Robot vacuums touch chair legs and skirting boards hundreds of times a week. This part meets them first, and must leave no mark on paint or wood.

- It sits on the outside of a round bumper. At the bumper's lower edge the radius is 169.4 mm; the wall leans inward by 0.6° going up.
- The bumper reaches 91.4° to each side of straight ahead. Its ends slide past the body and must stay free.
- Sensor windows begin 22.5 mm above the lower edge.
- Impacts: 3.5 kg at 0.3 m/s, or 0.16 J.
- Sunlight, floor cleaner and skin grease.
- It stays on for the life of the robot, with no loose ends.
- Quantity: 100,000 a year.

A pale EPDM answers both the marking and the sunlight: it has no need of carbon black to last, and it stands up to cleaners. Grease is its weak side, as oils swell it, but hands leave only a thin film, which a wipe with cleaner takes off. I glue it to the bumper. EPDM takes glue badly, so its inner face is cleaned and primed first, and the glue is a cyanoacrylate made for this rubber.

A rail compression moulded to the bumper's curve would not try to straighten, but in a straight strip that pull is next to nothing: with rubber of about 5 MPa, 7 mm high and 2 mm thick, the bend takes 5 × 4.67 / 170 = 0.14 N mm, which the glue at its ends carries with ease. So the rail is a straight extruded strip, which is cheaper, cut about 506 mm long and bent round the bumper as it is glued. The program draws it as fitted.

The section is 7 mm high and stands out 2 mm, enough to touch before the hard wall does. It starts at the bumper's lower edge and stays well below the windows. The inner face follows the wall's lean, so the glue line is even. The two outer edges are rounded by 0.5 mm. The rail ends at 85° on each side, 6.4° short of the bumper's ends, which keeps it clear of the sliding gap.

CAD program (CadQuery, mm):

```python
"""Rub rail. z = 0 is the floor, 15 mm below the bumper's lower edge; bearings are angles from straight ahead, which is -y."""

from math import radians, tan
import cadquery as cq

DRAFT = 0.6
LEAN = tan(radians(DRAFT))
BODY_R = 169.4
SKIRT_Z = 15
RAIL_END, RAIL_H, RAIL_T = 85, 7, 2


def wall_r(z):
    """The body's outer radius at a height."""
    return BODY_R - (z - SKIRT_Z) * LEAN


rail = (
    cq.Workplane("XZ")
    .polyline([
        (BODY_R, SKIRT_Z),
        (BODY_R + RAIL_T, SKIRT_Z),
        (BODY_R + RAIL_T - 0.15, SKIRT_Z + RAIL_H),
        (wall_r(SKIRT_Z + RAIL_H), SKIRT_Z + RAIL_H),
    ])
    .close()
    .revolve(2 * RAIL_END, (0, 0), (0, 1))
    .edges("%CIRCLE")
    .filter(lambda e: e.radius() > BODY_R + RAIL_T / 2)
    .fillet(0.5)
    .rotate((0, 0, 0), (0, 0, 1), -RAIL_END - 90)
)

result = rail
```
